Needed: 40,000 permanent pivots a year for the joint between a motorcycle's clutch lever and the folded clevis that holds its cable. The clevis has two 1.2 mm leaves, 2.9 mm apart; the lower has a 4.8 mm hole, the upper a 4 mm hole with a 90° countersink, 5.4 mm across at its outer face. Between them lies the lever, 2.5 mm thick with a 5 mm hole, which must go on swinging freely through 40°. The cable pulls with 200 N. Nothing may stand out above the upper leaf, and the joint works in oil and grit.

Closing a plain rivet would squeeze the leaves onto the lever. This one therefore has a shoulder: its 4.7 mm shank runs through the lower leaf and the gap, and stops against the inside of the upper leaf. It holds the leaves 2.9 mm apart, so the lever keeps 0.4 mm of side play, provided that the shank itself is not squashed. The flush tail has 22.9 mm² at its face and the soft shank behind it only 17.3 mm², so the tail should be worked down by orbital riveting, not flattened at one stroke. In the lever's hole the shank has 0.3 mm of play.

Only the 4 mm tail passes through the upper leaf. Staking swells it to fill the hole and the countersink, flush with the outer face. Below, a head 8 mm across and 1.5 mm thick covers the 4.8 mm hole well.

Strength is ample: with the pull shared by both leaves, the tail sees 100 / 12.6 = 8 MPa in shear. The choice of steel can follow the staking, so it is soft C10C, cold headed with its shoulder and phosphated.

The model, in CadQuery:

```python
"""Clevis rivet. Staked flush in the upper leaf, where its tail swells to fill the hole."""

import cadquery as cq

CLEVIS_T = 1.2
CLEVIS_GAP = 2.9
PIN_D, PIN_PLAY, TAIL_D, TAIL_PLAY, SINK_D, RIVET_HEAD_D, RIVET_HEAD_H = 5, 0.3, 4, 0.2, 5.4, 8, 1.5


def rivet_profile(staked):
    head, shoulder, top, r = -CLEVIS_GAP / 2 - CLEVIS_T, CLEVIS_GAP / 2, CLEVIS_GAP / 2 + CLEVIS_T, TAIL_D / 2
    sink, thin = SINK_D / 2 - r, r - TAIL_PLAY / 2
    tip = shoulder + (r ** 2 * CLEVIS_T + sink ** 2 * (r + sink / 3)) / thin ** 2
    tail = [(r, shoulder), (r, top - sink), (r + sink, top), (0, top)] if staked else [(thin, shoulder), (thin, tip), (0, tip)]
    return [(0, head - RIVET_HEAD_H), (RIVET_HEAD_D / 2 - 0.5, head - RIVET_HEAD_H), (RIVET_HEAD_D / 2, head - RIVET_HEAD_H + 0.5), (RIVET_HEAD_D / 2, head),
            ((PIN_D - PIN_PLAY) / 2, head), ((PIN_D - PIN_PLAY) / 2, shoulder), *tail]


staked = True
corners = rivet_profile(staked)

result = cq.Workplane("XZ").polyline(corners).close().revolve(360, (0, 0, 0), (0, 1, 0))
```
